Four of these hold the upper deck of a survey robot above its lower deck, 600 a year in all. Both decks are 3 mm aluminium with 5.5 mm holes; under the lower one stands another post with an M5 thread 12 mm deep, and an M5 x 12 screw comes down through the upper one. A computer 41 mm high must fit between the decks, and the four together carry about 5.5 kg, which pushes sideways at 3 m/s² when the robot brakes hard.

The load is small: 5.5 x 3 = 17 N sideways, shared by four. What matters is equal length and easy fitting, so this is a plain turned post of 8 mm 303 stainless, which needs no coating.

The body is 43 mm long and leaves 2 mm above the computer. Below it an M5 stud of 13 mm passes the 3 mm deck and enters the lower post by 10 mm, so one piece clamps the deck and joins the posts. A 3.8 mm undercut, 2 mm long, ends the thread short of the shoulder, which can then seat flat. The top is tapped 12 mm deep; the screw uses 9 mm.

A round post can't be held by a spanner, so a 3 mm cross hole at mid-length takes a pin for tightening. The shoulder bears on the deck only in a ring 0.75 mm wide, which is a reason to tighten gently.

The model, in FreeCAD:

```python
"""Upper post."""

import FreeCAD as App
import Part
from FreeCAD import Vector

PITCH = 0.8
LEAD = 0.5

POST_D, UPPER_POST_L, POST_THREAD, POST_STUD = 8, 43, 5, 13
TOMMY_D = 3
GROOVE_D, GROOVE_L = 3.8, 2
TAP_DEPTH = 12

# What a turned piece is revolved from
points = [
    (0, -POST_STUD),
    (POST_THREAD / 2 - LEAD, -POST_STUD),
    (POST_THREAD / 2, -POST_STUD + LEAD),
    (POST_THREAD / 2, -GROOVE_L),
    (GROOVE_D / 2, -GROOVE_L),
    (GROOVE_D / 2, 0),
    (POST_D / 2 - LEAD, 0),
    (POST_D / 2, LEAD),
    (POST_D / 2, UPPER_POST_L - LEAD),
    (POST_D / 2 - LEAD, UPPER_POST_L),
    (0, UPPER_POST_L),
]
section = Part.Face(Part.makePolygon([Vector(r, 0, z) for r, z in points + points[:1]]))
piece = section.revolve(Vector(0, 0, 0), Vector(0, 0, 1), 360)

# How deep the drill's full diameter goes
drilled = TAP_DEPTH + 3 * PITCH
top = Vector(0, 0, UPPER_POST_L)
down = Vector(0, 0, -1)
piece = piece.cut(Part.makeCylinder(POST_THREAD / 2, TAP_DEPTH, top, down))
piece = piece.cut(Part.makeCylinder((POST_THREAD - PITCH) / 2, drilled, top, down))

# for the pin that tightens a post
tommy = Part.makeCylinder(TOMMY_D / 2, POST_D + 2, Vector(POST_D / 2 + 1, 0, UPPER_POST_L / 2), Vector(-1, 0, 0))
result = piece.cut(tommy)

Part.show(result)
```
